A pressure washer's wand comes off its gun by hand. This part ends the gun's water tube and seals in the wand. Datum: the wand's end face; z back towards the gun, in mm.

- Wand: smooth 14 mm bore, 11 deep, with a lead-in, inside an M22 x 1.5 male thread.
- A loose union nut pulls the two together. It has an 18.25 mm hole, and its shoulder bears at z = 5. In front of the shoulder it is 20.5 wide inside.
- Gun tube: 14 outside, 9 bore, with 14 of M14 x 1 male thread. Its end stands at z = 13, and its thread is sealed with adhesive.
- Water: 4.5 L/min, up to 13.4 MPa.
- The user joins and parts them often, with wet and gritty hands and no tools.
- 100,000 a year.

The water pushes gun and wand apart with 154 mm² x 13.4 MPa = 2.1 kN, and the spigot passes this to the nut. I turn it from brass bar, because every feature is round and brass doesn't rust.

The nose is 13.92 mm in diameter and 10 mm long, 1 mm short of the bore's floor, so the shoulder meets the wand's face first. One 2 mm O-ring in a groove seals it with about 20% squeeze. It seals along the bore, so hand-tight is enough.

Behind the face a flange, 20.2 mm in diameter and 5 mm thick, passes inside the nut and takes its shoulder. The contact ring is about 59 mm², so it sees 35 MPa, which brass carries easily.

The 18 mm body behind the flange passes through the nut's hole and lets the nut turn freely. It holds the tube's thread with a 2 mm wall. A 5 mm water way leaves plenty of metal under the O-ring's groove.

The part in FreeCAD (millimetres):

```python
"""Gun spigot. Seals in the wand's nipple; z = 0 is its shoulder."""

import FreeCAD as App
import Part
from FreeCAD import Vector

WAND_D = 14
HOSE_SPIGOT = 14

r = HOSE_SPIGOT / 2 - 0.04
profile = [
    (0, -10), (r - 0.8, -10), (r, -8.5), (r, -7),
    (r - 1.55, -7), (r - 1.55, -4.35), (r, -4.35), (r, 0),
    (10.1, 0), (10.1, 5), (9, 5), (9, 27), (0, 27),
]
wire = Part.makePolygon([Vector(x, 0, z) for x, z in profile + profile[:1]])
spigot = Part.Face(wire).revolve(Vector(0, 0, 0), Vector(0, 0, 1), 360)

spigot = (
    spigot
    .cut(Part.makeCylinder(5 / 2, 37, Vector(0, 0, -10)))
    .cut(Part.makeCylinder((WAND_D - 1) / 2, 18, Vector(0, 0, 9)))
    .cut(Part.makeCylinder(WAND_D / 2, 16, Vector(0, 0, 11)))
)

result = spigot
Part.show(result)
```
